Centre body of a model servo; z from its base, y from mid-length toward the output.

- Case parts close it at z 6 and 26.7; four 2 mm screws pass through on 15.6 × 35.6 mm.
- It passes a 41 × 20.5 mm cut-out.
- Motor below, y -10.25: 17 mm can, front face z 21, boss 4.6 × 0.9 mm, M1.6 threads at x ±5.5, 3.84 mm pinion up to z 25.
- A 15.4 mm wheel at y -1.25, z 23.55 to 24.75, meshes with that pinion.
- Bush 4 × 2 mm, y -1.25, from z 21.5: 80 N.
- Gear pin, 2 mm, y -10.25, from z 26.1; a wheel, hollow to 7.4 mm from z 25.15 to 28.15, turns round its foot.
- Ball bearing 10 × 3 mm, y 10, from z 20: 165 N.
- Potentiometer below it: face z 18.5, 4 mm bush, screws at x ±7.2.
- Circuit board's top: z 4.2.
- Rubber grommet round the lead, in a notch of the lower case part's end wall at y 20: notch 5.8 mm wide at z 1.2 and 6.5 mm at z 6, grommet's block 3.1 mm long inside the wall. This part closes the notch and presses the grommet down to z 4.
- Shaft seats true to 0.03 mm.
- 20,000 a year.

The seats must hold 0.03 mm to each other, so one half of the injection mould forms those for bearing, bush and pin, on a 1.5 mm deck with its top at z 22.5. Only the motor's seat comes from the other half. One half alone doesn't hold 0.03 mm, so the core pins of all these seats, the motor's too, are ground, and shifted after the first shots until the mouldings gauge true. Glass-filled PBT is strong enough: the bearing's 165 N on 10 × 2.7 mm is 6 MPa.

The gear pin stands on the motor's own axis. I put a hood over the pinion, 6.8 mm across at the deck and tapering upward to stay inside the turning wheel. A window in its side lets the 15.4 mm wheel reach the pinion.

The bearing sits in a cup with about 1.1 mm of wall, tied to the side walls by the potentiometer's screw bosses. The same core pin forms the cup and the potentiometer's pilot, so both share one axis.

The outside leans 0.6° for the mould and measures 20.3 × 40.3 mm at its widest, which still passes the cut-out. Twelve ribs stand 1.2 mm above the upper seam to locate the next part. Eight more reach down to z 4.2, where the board lies against the four at the sides.

CAD program (build123d, mm):

```python
"""Middle case."""

from collections import namedtuple
from math import radians, tan
from build123d import *

WIDTH, LENGTH, HEIGHT = 20, 40, 38
CORNER = 1
WALL = 1
DRAFT, SHUT_OFF = 0.6, 4  # the walls lean for the mould
SLOPE = tan(radians(DRAFT))
LOWER_SEAM, UPPER_SEAM = 6, 26.7
SEAM_WIDTH, SEAM_LENGTH = (s - 2 * (UPPER_SEAM - HEIGHT / 2) * SLOPE for s in (WIDTH, LENGTH))
BASE_WIDTH, BASE_LENGTH = (s + 2 * (UPPER_SEAM - LOWER_SEAM) * SLOPE for s in (SEAM_WIDTH, SEAM_LENGTH))
BASE_CORNER = CORNER + (UPPER_SEAM - LOWER_SEAM) * SLOPE
DECK = 22.5
DECK_THICK = 1.5
FLOOR = 1.2
DECK_UNDER = DECK - DECK_THICK
RIB, RIB_DEEP, RIB_ROOT, END_RIB_X, INSIDE_R = 0.9, 1, 0.3, 4.9, 0.3
TOP_RIB_YS, TOP_END_RIB_X, TOP_RIB_HIGH, TOP_PLAY, COVER_PLAY = (-15.4, -6, 3, 15.4), 4.2, 1.2, 0.02, 0.08
MOUTH = 0.2
SCREW_ACROSS, SCREW_ALONG, POST_R = 15.6, 35.6, 1.95
SCREW_HOLE = 2.2
SCREW_PILOT = 1.7
Gear = namedtuple("Gear", "module teeth shift backlash angle", defaults=[20])
MOTOR_PINION, WHEEL_1 = Gear(0.3, 10, 0.4, 0.01), Gear(0.3, 50, -0.4, 0.05)
PINION_3, OUTPUT_WHEEL = Gear(0.5, 12, 0.4, 0.01), Gear(0.5, 33, -0.4, 0.025)
OUTPUT_Y = 10
CENTRE_Y = OUTPUT_Y - PINION_3.module * (PINION_3.teeth + OUTPUT_WHEEL.teeth) / 2
MOTOR_Y = CENTRE_Y - MOTOR_PINION.module * (MOTOR_PINION.teeth + WHEEL_1.teeth) / 2
SOCKET_D, PIN_BOSS_D = 1.98, 3.8  # the second pin is pressed into the hood
BUSH_LENGTH = 2
BUSH_SEAT_D = 3.97
BUSH_BOSS_D = 6.2
BUSH_PROUD = 0.1
CENTRE_PIN_Z = 21.5
SECOND_PIN_Z = 26.1
WHEEL_2_Z = 25.15
BELL_DEEP = 3
GEAR_LIFT = 0.05
LEAD_IN = 0.3
EDGE = 0.1
PINION_2_Z = WHEEL_2_Z + BELL_DEEP
HOOD_D, HOOD_TOP, HOOD_CEILING, WINDOW_FROM = 6.8, 26.4, 25.3, 1
Bearing = namedtuple("Bearing", "bore outside wide inner_ring outer_ring")
LOWER_BEARING = Bearing(6, 10, 3, 7.2, 8.8)
LOWER_BEARING_Z = 20
LOWER_SEAT_D = 9.97
COLLAR_D, RELIEF_DEEP = 12.2, 0.3  # round the lower bearing
MOTOR_D = 17
MOTOR_BOSS_D = 4.6
MOTOR_BOSS_HIGH = 0.9
MOTOR_SCREW_PITCH = 11
MOTOR_SCREW_HOLE = 1.8
CRADLE_PLAY, CRADLE_Z, PILOT_PLAY = 0.25, 14, 0.015
POT_Z = 18.5
POT_BUSH_D = 4
EAR_THICK = 1
POT_SCREW_PITCH, POT_SCREW_LENGTH, POT_BOSS_D, POT_BOSS_TOP = 14.4, 5, 3.7, 24
BOARD_THICK = 1
BOARD_Z = 3.2
CLAMP_YS = (-4.4, 13.6)
WIRE_D = 1.2
NECK_WIDE = 5.8
BLOCK_LONG = 3.1
LEAD_Z = BOARD_Z - WIRE_D / 2  # it runs out level from under the board, so low that the case tilts, lead first, into the standard 41 x 20.5 cut-out of a tray up to 3 thick
NECK_HIGH = 2 * (LEAD_Z - FLOOR)
UPRIGHT = (Align.CENTER, Align.CENTER, Align.MIN)
HANGING = (Align.CENTER, Align.CENTER, Align.MAX)
SCREW_PLACES = [(sx * SCREW_ACROSS / 2, sy * SCREW_ALONG / 2) for sy in (-1, 1) for sx in (-1, 1)]


def up(z):
    return Plane.XY.offset(z)


def down(z):
    """A sketch plane that looks down; y keeps its sense."""
    return Plane((0, 0, z), x_dir=(-1, 0, 0), z_dir=(0, 0, -1))


def section(points):
    """Half the section of a turned piece, from (diameter, z) points."""
    with BuildSketch(Plane.XZ) as half:
        Polygon(*[(d / 2, z) for d, z in points], align=None)
    return half.sketch


def posts(radius):
    """The four corner posts, each rounded about its screw."""
    side = 8
    with BuildSketch() as corners:
        with GridLocations(SCREW_ACROSS + side - 2 * radius, SCREW_ALONG + side - 2 * radius, 2, 2):
            RectangleRounded(side, side, radius)
    return corners.sketch


def inside(width, length, play=0):
    """The room within the walls at a seam of that size."""
    with BuildSketch() as room:
        Rectangle(width - 2 * (WALL + play), length - 2 * (WALL + play))
    return room.sketch


def socket(d, deep, way):
    """A blind seat with a flared mouth at the origin; way is 1 upward and -1 downward."""
    with BuildPart() as seat:
        revolve(section([(0, 0), (d + 2 * MOUTH, 0), (d, way * LEAD_IN), (d, way * deep), (0, way * deep)][::way]), Axis.Z)
    return seat.part


def hood():
    """The hood that carries gear 2's pin over the motor pinion."""
    with BuildPart() as cap:
        with BuildSketch(up(DECK_UNDER)):
            with Locations((0, MOTOR_Y)):
                Circle(HOOD_D / 2 + DECK_THICK * tan(radians(SHUT_OFF)))
        extrude(amount=HOOD_TOP - DECK_UNDER, taper=SHUT_OFF)
    return cap.part


def locating_ribs(seam, width, length, side_ys, end_x, way, past, root, play):
    """Ribs that grow out of the walls and posts from the height root, and stand past a seam (way 1: above it) to locate the next case part."""
    plane, back = (up, down) if way > 0 else (down, up)
    tip, wall_x, wall_y, post_x = seam + way * past, width / 2 - WALL, length / 2 - WALL, SCREW_ACROSS / 2 - POST_R + RIB_ROOT
    with BuildPart() as room:
        extrude(plane(seam) * inside(width, length, play), amount=past, taper=DRAFT)
        extrude(plane(seam) * posts(POST_R + play), amount=past, taper=-DRAFT, mode=Mode.SUBTRACT)
        chamfer(room.faces().sort_by(Axis.Z)[::way][-1].edges(), LEAD_IN)
        extrude(back(seam) * inside(width, length, -WALL), amount=abs(root - seam))
    with BuildPart() as ribs:
        with BuildSketch(back(tip)):
            with Locations(*[(0, y) for y in side_ys]):
                with GridLocations(2 * wall_x + RIB_ROOT - RIB_DEEP, 0, 2, 1):
                    Rectangle(RIB_DEEP + RIB_ROOT, RIB)
            with GridLocations(end_x + post_x, 2 * wall_y + RIB_ROOT - RIB_DEEP, 2, 2):
                Rectangle(post_x - end_x, RIB_DEEP + RIB_ROOT)
        extrude(amount=abs(root - tip), taper=-DRAFT)
        add(room.part, mode=Mode.INTERSECT)
    return ribs.part


def screw_cores(way):
    """The upper (1) or lower (-1) halves of the middle case's screw holes, whose core pins meet half way."""
    half = (UPPER_SEAM - LOWER_SEAM) / 2
    with BuildPart() as cores:
        with Locations(*[Location((x, y, LOWER_SEAM + half), (90 - 90 * way, 0, 0)) for x, y in SCREW_PLACES]):
            Cone(SCREW_HOLE / 2, SCREW_HOLE / 2 + half * SLOPE, half, align=UPRIGHT)
    return cores.part


def middle_case_skin():
    """The middle case as the mould's upper half forms it: the outside, and the gear deck with every seat on it."""
    collar_top, bush_top, pin_top = LOWER_BEARING_Z + LOWER_BEARING.wide, CENTRE_PIN_Z + BUSH_LENGTH - BUSH_PROUD, PINION_2_Z - GEAR_LIFT
    with BuildPart() as tub:
        extrude(down(UPPER_SEAM) * inside(SEAM_WIDTH, SEAM_LENGTH), amount=UPPER_SEAM - DECK, taper=DRAFT)
        fillet(tub.edges().group_by(Axis.Z)[0], INSIDE_R)
        extrude(down(UPPER_SEAM) * posts(POST_R + EDGE), amount=UPPER_SEAM - DECK, taper=-DRAFT, mode=Mode.SUBTRACT)
        with BuildSketch(down(POT_BOSS_TOP)):  # over the potentiometer's screws
            with Locations((0, OUTPUT_Y)):
                with GridLocations(POT_SCREW_PITCH + POT_BOSS_D / 2, 0, 2, 1):
                    SlotCenterToCenter(POT_BOSS_D / 2, POT_BOSS_D)
        extrude(amount=POT_BOSS_TOP - DECK, taper=-DRAFT, mode=Mode.SUBTRACT)
    with BuildPart() as skin:
        with BuildSketch(up(LOWER_SEAM)):
            RectangleRounded(BASE_WIDTH, BASE_LENGTH, BASE_CORNER)
        extrude(amount=UPPER_SEAM - LOWER_SEAM, taper=DRAFT)
        add(tub.part, mode=Mode.SUBTRACT)
        add([hood(), locating_ribs(UPPER_SEAM, SEAM_WIDTH, SEAM_LENGTH, TOP_RIB_YS, TOP_END_RIB_X, 1, TOP_RIB_HIGH, DECK, TOP_PLAY)])
        for y, d, foot, top in ((OUTPUT_Y, COLLAR_D, DECK, collar_top), (CENTRE_Y, BUSH_BOSS_D, DECK, bush_top), (MOTOR_Y, PIN_BOSS_D, HOOD_TOP, pin_top)):
            with Locations((0, y, foot)):
                Cone(d / 2 + MOUTH, d / 2, top - foot, align=UPRIGHT)
        with Locations((0, OUTPUT_Y, collar_top)):  # one core pin forms the lower bearing's seat and the potentiometer's pilot
            add(socket(LOWER_SEAT_D, LOWER_BEARING.wide, -1), mode=Mode.SUBTRACT)
            Cylinder(LOWER_BEARING.outer_ring / 2, LOWER_BEARING.wide + RELIEF_DEEP, align=HANGING, mode=Mode.SUBTRACT)
            Cylinder(POT_BUSH_D / 2 + PILOT_PLAY, collar_top - POT_Z, align=HANGING, mode=Mode.SUBTRACT)
        with Locations((0, CENTRE_Y, bush_top)):
            add(socket(BUSH_SEAT_D, bush_top - CENTRE_PIN_Z, -1), mode=Mode.SUBTRACT)
        with Locations((0, MOTOR_Y, pin_top)):
            add(socket(SOCKET_D, pin_top - SECOND_PIN_Z, -1), mode=Mode.SUBTRACT)
        add(screw_cores(1), mode=Mode.SUBTRACT)
    return skin.part


def notch_width(z):
    return NECK_WIDE + 2 * (z - FLOOR) * tan(radians(SHUT_OFF))


deep = DECK_UNDER - LOWER_SEAM
board_top, clamp_z = BOARD_Z + BOARD_THICK, FLOOR + NECK_HIGH
clamp_y = BASE_LENGTH / 2 - WALL - BLOCK_LONG
with BuildPart() as cradle:  # curved wall between motor and potentiometer
    with BuildSketch(down(DECK_UNDER)):
        with Locations((0, MOTOR_Y)):
            Circle(MOTOR_D / 2 + CRADLE_PLAY + WALL + EDGE)
    extrude(amount=DECK_UNDER - CRADLE_Z, taper=DRAFT)
    with BuildSketch(up(CRADLE_Z)):
        with Locations((0, CLAMP_YS[0] - LENGTH / 2)):
            Rectangle(2 * WIDTH, LENGTH)
    extrude(amount=DECK_UNDER - CRADLE_Z, mode=Mode.SUBTRACT)
    with BuildSketch(down(DECK_UNDER)):
        with Locations((0, CLAMP_YS[0])):
            Rectangle(WIDTH, RIB + 2 * (DECK_UNDER - board_top) * SLOPE)
    extrude(amount=DECK_UNDER - CRADLE_Z, taper=DRAFT)
    with BuildSketch(up(CRADLE_Z)):
        with Locations((0, MOTOR_Y)):
            Circle(MOTOR_D / 2 + CRADLE_PLAY + (DECK_UNDER - CRADLE_Z) * SLOPE)
    extrude(amount=DECK_UNDER - CRADLE_Z, taper=DRAFT, mode=Mode.SUBTRACT)
with BuildPart() as room:
    extrude(up(LOWER_SEAM) * inside(BASE_WIDTH, BASE_LENGTH), amount=deep, taper=DRAFT)
    extrude(down(DECK_UNDER) * posts(POST_R + deep * SLOPE), amount=deep, taper=DRAFT, mode=Mode.SUBTRACT)
    fillet(room.edges() - room.edges().group_by(Axis.Z)[0], INSIDE_R)
    add(cradle.part, mode=Mode.SUBTRACT)
    with BuildSketch(up(POT_Z)):  # the lower bearing's cup, tied to three walls by the potentiometer's screw bosses and the grommet's rib
        with Locations((0, OUTPUT_Y)):
            Circle(COLLAR_D / 2)
    extrude(amount=DECK_UNDER - POT_Z, taper=-DRAFT, mode=Mode.SUBTRACT)
    with BuildSketch(up(POT_Z)):
        with Locations((0, OUTPUT_Y)):
            Rectangle(WIDTH, POT_BOSS_D)
    extrude(amount=DECK_UNDER - POT_Z, taper=-DRAFT, mode=Mode.SUBTRACT)
    with BuildSketch(up(clamp_z)):  # a rib that presses the grommet's block onto the lead
        with Locations((0, clamp_y)):
            Rectangle(WIRE_D, BLOCK_LONG + RIB_ROOT, align=(Align.CENTER, Align.MIN))
    clamp = extrude(amount=DECK_UNDER - clamp_z, taper=-DRAFT, mode=Mode.PRIVATE)
with BuildPart() as window:  # gear 1 reaches the motor pinion through it
    with BuildSketch(up(DECK_UNDER)):
        with Locations((0, MOTOR_Y + WINDOW_FROM + HOOD_D / 2)):
            Rectangle(2 * HOOD_D, HOOD_D)
    extrude(amount=HOOD_CEILING - DECK_UNDER, taper=DRAFT)
    add(hood(), mode=Mode.INTERSECT)
with BuildPart() as case:
    add(middle_case_skin())
    add([room.part, window.part, screw_cores(-1)], mode=Mode.SUBTRACT)
    add([clamp, locating_ribs(LOWER_SEAM, BASE_WIDTH, BASE_LENGTH, CLAMP_YS, END_RIB_X, -1, LOWER_SEAM - board_top, DECK_UNDER, COVER_PLAY)])  # the board lies against the ribs' ends
    with BuildSketch(down(LOWER_SEAM)):  # tongue that closes the cover's notch over the grommet
        with Locations((0, (BASE_LENGTH - WALL) / 2)):
            Rectangle(notch_width(LOWER_SEAM) - 2 * COVER_PLAY, WALL)
    extrude(amount=LOWER_SEAM - clamp_z, taper=SHUT_OFF)
    with Locations((0, OUTPUT_Y, POT_Z)):
        Cone(POT_BUSH_D / 2 + PILOT_PLAY + LEAD_IN, POT_BUSH_D / 2 + PILOT_PLAY, LEAD_IN, align=UPRIGHT, mode=Mode.SUBTRACT)
        with GridLocations(POT_SCREW_PITCH, 0, 2, 1):
            pilot = POT_SCREW_LENGTH - EAR_THICK + 2 * LEAD_IN
            Cone(SCREW_PILOT / 2 + pilot * SLOPE / 2, SCREW_PILOT / 2 - pilot * SLOPE / 2, pilot, align=UPRIGHT, mode=Mode.SUBTRACT)
    with Locations((0, MOTOR_Y, DECK_UNDER)):
        add(socket(MOTOR_BOSS_D + 2 * PILOT_PLAY, MOTOR_BOSS_HIGH + EDGE, 1), mode=Mode.SUBTRACT)
        Cone(MOTOR_BOSS_D / 2, MOTOR_BOSS_D / 2 - (HOOD_CEILING - DECK_UNDER) * SLOPE, HOOD_CEILING - DECK_UNDER, align=UPRIGHT, mode=Mode.SUBTRACT)
        with GridLocations(MOTOR_SCREW_PITCH, 0, 2, 1):
            Cylinder(MOTOR_SCREW_HOLE / 2, DECK_THICK, align=UPRIGHT, mode=Mode.SUBTRACT)

result = case.part
```
